- Purpose: join a tilt cylinder's rod eye to two lugs on a felling head.
- From the middle of the eye: two bronze bushes, 35 mm bore and 25 mm long, are centred at ±37 mm. The lugs are 15 mm thick, with inner faces at ±51 mm and 35 mm holes.
- Load: 78 kN across the pin at 250 bar, repeated at every lift.
- On one side, hose fittings lie 6.5 mm outside the lug's face, and the pin's end swings past them. The other side has room for a 46 mm retaining washer and an M16 screw.
- It must come out for service from one side, and must be held still while the screw is tightened.
- Grease, grit and water are present. 60 a year.

Half the load, 39 kN, acts 21.5 mm inside each lug's middle. That bends the pin with 0.84 kNm, or about 200 MPa at 35 mm diameter. 42CrMo4 carries this easily, and its surface can be induction hardened to run in bronze. The pin is turned over size, hardened clear of its head, and ground to 34.94 mm.

The lugs measure 132 mm across, so the shank is 132.5 mm long. The retaining washer then tightens against the pin's end and doesn't squeeze the lugs.

The head is 46 mm wide but only 3 mm thick, which passes the hose fittings by about 3 mm. A 6 mm head would leave almost no clearance. A 12 mm hexagon socket sunk 6 mm into it holds the pin without adding height. The far end is tapped M16, 25 mm deep, and chamfered to find its way through the bushes.

CAD program (CadQuery, mm):

```python
"""Rod pin. The head's underside is at z = 0 and the shank runs down; the middle of the eye is at z = -66.25."""

import math
import cadquery as cq

PIN_D = 35
PIN_PLAY = 0.06                                 # H7/e7
PIN_R = (PIN_D - PIN_PLAY) / 2
LEAD = 1                                        # lead-in of pins and bores
END_PLAY = 0.5
PITCH = {6: 1, 8: 1.25, 10: 1.5, 12: 1.75, 16: 2}
INNER_LUG_T = 15
NARROW_IN = 51
HEAD_D = 46
ROD_PIN_HEAD_T = 3                              # it swings past the hose fittings beside the lug
LONG_SLEEVE = 2 * (NARROW_IN - END_PLAY)
INNER_LUG_Y = LONG_SLEEVE / 2 + END_PLAY


def round_piece(profile):
    """Corners (r, z) of a round piece."""
    return cq.Workplane("XZ").polyline(profile).close().revolve(360, (0, 0), (0, 1))


def drilled(d, depth):
    """The half section of a drilled hole that goes down from z = 0, with the drill's point."""
    return [(0, 0), (d / 2, 0), (d / 2, -depth), (0, -depth - 0.3 * d)]


def tapped(d, depth):
    core = round(d - PITCH[d] + 0.04, 1)
    return [(0, 0), (d / 2, 0), (d / 2, -depth), (core / 2, -depth), *drilled(core, depth + 3 * PITCH[d])[2:]]


def head_profile(r, t):
    return [(r, 0), (HEAD_D / 2, 0), (HEAD_D / 2, t - 1), (HEAD_D / 2 - 1, t), (0, t)]


def headed_pin_profile(length, r, t):
    return [(0, -length), (r - LEAD, -length), (r, 2 * LEAD - length), *head_profile(r, t)]


ROD_PIN_L = 2 * (INNER_LUG_Y + INNER_LUG_T) + END_PLAY
ROD_PIN_PROFILE = headed_pin_profile(ROD_PIN_L, PIN_R, ROD_PIN_HEAD_T)
PIN_END_HOLE = tapped(16, 25)
KEY_AF, KEY_DEEP = 12, 6                        # hexagon socket that holds a headed pin
KEY_HOLE = drilled(KEY_AF, KEY_DEEP + 2)

key_hole = round_piece(KEY_HOLE).translate((0, 0, ROD_PIN_HEAD_T))
socket = (
    cq.Workplane("XY", origin=(0, 0, ROD_PIN_HEAD_T))
    .polygon(6, KEY_AF / math.cos(math.pi / 6))
    .extrude(-KEY_DEEP)
)
end_hole = (
    round_piece(PIN_END_HOLE)
    .rotate((0, 0, 0), (1, 0, 0), 180)
    .translate((0, 0, -ROD_PIN_L))
)

result = round_piece(ROD_PIN_PROFILE).cut(key_hole).cut(socket).cut(end_hole)
```
